Two control modules in each drone, flight control and spray control, need the same enclosure over a small plug-in board: 8,000 a year. Datum: the enclosure's open rim, centred, z up.

- Below the rim: a gasket with a 39 x 35 mm window, on the main board. Two 2.9 mm tapping screws at x = ±24.2, y = 0 pass through to posts under the main board.
- Plug-in board: 39 x 35 x 1.6 mm, its upper face at z = 6.0, with two 2.7 mm holes on a diagonal, at x = 15.5, y = 13 and at x = -15.5, y = -13. Parts on it stand up to 5 mm high. It must come off together with the enclosure.
- Neighbouring modules follow at 58 mm pitch in x.

The flight controller's barometer must feel the outside air, but no water may enter. Each board gives off up to 1.5 W. Motor currents of over 100 A run in the main board close by.

Heat, nearby currents and threads for the board all speak for metal, and at this volume a die casting brings them in one piece. A380 is only tumbled; it sits inside a closed bay.

The box is 56 x 42 mm, which leaves 2 mm to the next module. Its ceiling is at 11.8 mm, so parts have 5.8 mm above the board. Two posts, on the diagonal of the board's holes, come down from the roof to z = 6.0 and are tapped M2.5, so the board hangs in the lid and unplugs with it.

Two bosses carry the long screws right through, close to the short walls, where they press on the gasket.

A 3 mm hole in the roof lets in air pressure; a membrane stuck over it inside stops water. Five fins, 3 mm high, add surface on top. Walls are drafted 2 degrees outside and 2.5 inside, so the casting leaves its die cleanly.

The part in build123d (millimetres):

```python
"""Module lid."""

from collections import namedtuple
from math import atan2, copysign, radians, tan
from build123d import *

CUT = Mode.SUBTRACT
UP = (0, 0, 1)
SIDES = (1, -1)
PITCH = {2.5: 0.45, 3: 0.5, 4: 0.7, 5: 0.8, 6: 1, 8: 1.25}
Bore = namedtuple("Bore", "at along d depth kind", defaults=["drill"])    # kind: drill, ream or tap


def slope(angle):
    return tan(radians(angle))


def box(x0, x1, y0, y1, r=0):
    return [(x0, y0, r), (x1, y0, r), (x1, y1, r), (x0, y1, r)]


def rect(w, h, r=0, x=0, y=0):
    return box(x - w / 2, x + w / 2, y - h / 2, y + h / 2, r)


DRAFT = 1
CAST_DRAFT = 1.5
VENT_HOLE = 3
BOARD_T = 1.6
MODULE_PLAN = rect(56, 42, 5)
MODULE_H = 13
MODULE_GAP = 6
GASKET_SHUT = 1.6
MODULE_SCREWS = [(24.2 * s, 0) for s in SIDES]
MODULE_BOARD_SCREWS = [(15.5 * s, 13 * s) for s in SIDES]
MODULE_TOP, MODULE_CEILING, MODULE_FINS, MODULE_VENT = MODULE_H + 0.5, MODULE_H - 1.2, (-19, -6, 0, 6, 19), (3, -12)


def outline(corners, inset=0):
    """A face through corners (x, y) or (x, y, radius), moved inward by inset."""
    points = [Vector(c[0], c[1]) for c in corners]
    hand = copysign(1, sum(a.cross(b).Z for a, b in zip(points, points[1:] + points[:1])))
    bends = []
    for i, (corner, p) in enumerate(zip(corners, points)):
        a, b = (p - points[i - 1]).normalized(), (points[(i + 1) % len(points)] - p).normalized()
        turn = atan2(a.cross(b).Z, a.dot(b))
        p += Vector(-a.Y - b.Y, a.X + b.X) * (hand * inset / (1 + a.dot(b)))
        radius = max(corner[2] - inset * hand * copysign(1, turn), 0.2) if corner[2:] and corner[2] else 0
        reach = radius * tan(abs(turn) / 2)
        bends.append((p - a * reach, a, p + b * reach))
    edges = []
    for (start, way, end), (following, _, _) in zip(bends, bends[1:] + bends[:1]):
        if (end - start).length > 1e-6:
            edges.append(Edge.make_tangent_arc(start, way, end))
        edges.append(Edge.make_line(end, following))
    return Face(Wire(edges))


def tiers(levels, plane=Plane.XY, mode=Mode.ADD):
    """A ruled loft through levels (z, corners, inset)."""
    loft([plane.offset(z) * outline(corners, inset) for z, corners, inset in levels], ruled=True, mode=mode)


def pad(corners, z0, z1, draft=0, inset=0, plane=Plane.XY, mode=Mode.ADD):
    """An extrusion from z0 that narrows toward z1 by draft."""
    if draft:
        tiers([(z0, corners, inset), (z1, corners, inset + abs(z1 - z0) * slope(draft))], plane, mode)
    else:
        extrude(plane.offset(z0) * outline(corners, inset), z1 - z0, plane.z_dir, mode=mode)


def pegs(spots, d, z0, z1, draft=0, plane=Plane.XY, mode=Mode.ADD):
    """A round boss at each spot, d across at z0 and narrowing toward z1 by draft."""
    height = abs(z1 - z0)
    feet = [Plane(plane.from_local_coords((x, y, z0)), plane.x_dir, plane.z_dir * (z1 - z0)) for x, y in spots]
    add([Solid.make_cone(d / 2, d / 2 - height * slope(draft), height, foot) if draft else Solid.make_cylinder(d / 2, height, foot)
         for foot in feet], mode=mode)


def holes(spots, d, z0, z1, draft=0, plane=Plane.XY):
    pegs(spots, d, z0, z1, draft, plane, CUT)


def turned(profile, plane=Plane.XY, mode=Mode.ADD):
    """A revolve of corners (r, z) or (r, z, radius) about the plane's z axis."""
    revolve(Plane(plane.origin, plane.x_dir, -plane.y_dir) * outline(profile), Axis(plane.origin, plane.z_dir), mode=mode)


def drilled(bores):
    """Drilled, reamed and tapped holes, each with the run-out and the point of its drill."""
    for bore in bores:
        core, tip = pilot(bore)
        r = core / 2
        step = [(r, bore.depth), (r, tip)] if bore.kind == "tap" else []
        turned([(0, -1), (bore.d / 2, -1), (bore.d / 2, bore.depth), *step, (0, tip + 0.6 * r)], Plane(bore.at, z_dir=bore.along), CUT)


def pilot(bore):
    """The drill's diameter, and how deep its full diameter goes."""
    if bore.kind == "tap":
        return round(bore.d - PITCH[bore.d] + 0.001, 2 if bore.d < 3 else 1), bore.depth + 2 * PITCH[bore.d]
    if bore.kind == "ream":
        return (round(bore.d - 0.2, 1) if bore.d < 13 else int(2 * bore.d - 0.1) / 2), bore.depth
    return bore.d, bore.depth


MODULE_SEAT = MODULE_GAP - GASKET_SHUT + BOARD_T
LID_BORES = [Bore((x, y, MODULE_SEAT), UP, 2.5, 4.1, "tap") for x, y in MODULE_BOARD_SCREWS]
raw = False
jacks = []
raw = raw

with BuildPart() as lid:
    pad(MODULE_PLAN, 0, MODULE_TOP, 2)
    pad(MODULE_PLAN, 0, MODULE_CEILING, 2.5, 1.8, mode=CUT)
    pegs(MODULE_SCREWS, 6.8, MODULE_H - 1, 0, CAST_DRAFT)
    pegs(MODULE_BOARD_SCREWS, 6, MODULE_H - 1, MODULE_SEAT, 3)
    for x in MODULE_FINS:
        pad(rect(1.8, 34, 0.6, x), MODULE_H, MODULE_TOP + 3, 3)
    holes(MODULE_SCREWS, 3.5, 0, MODULE_TOP, DRAFT)
    holes([MODULE_VENT], VENT_HOLE, MODULE_CEILING, MODULE_TOP, 2)
    if jacks:
        holes(jacks, 6.6, MODULE_CEILING, MODULE_TOP, 2)
    if not raw:
        drilled(LID_BORES)

result = lid.part
```
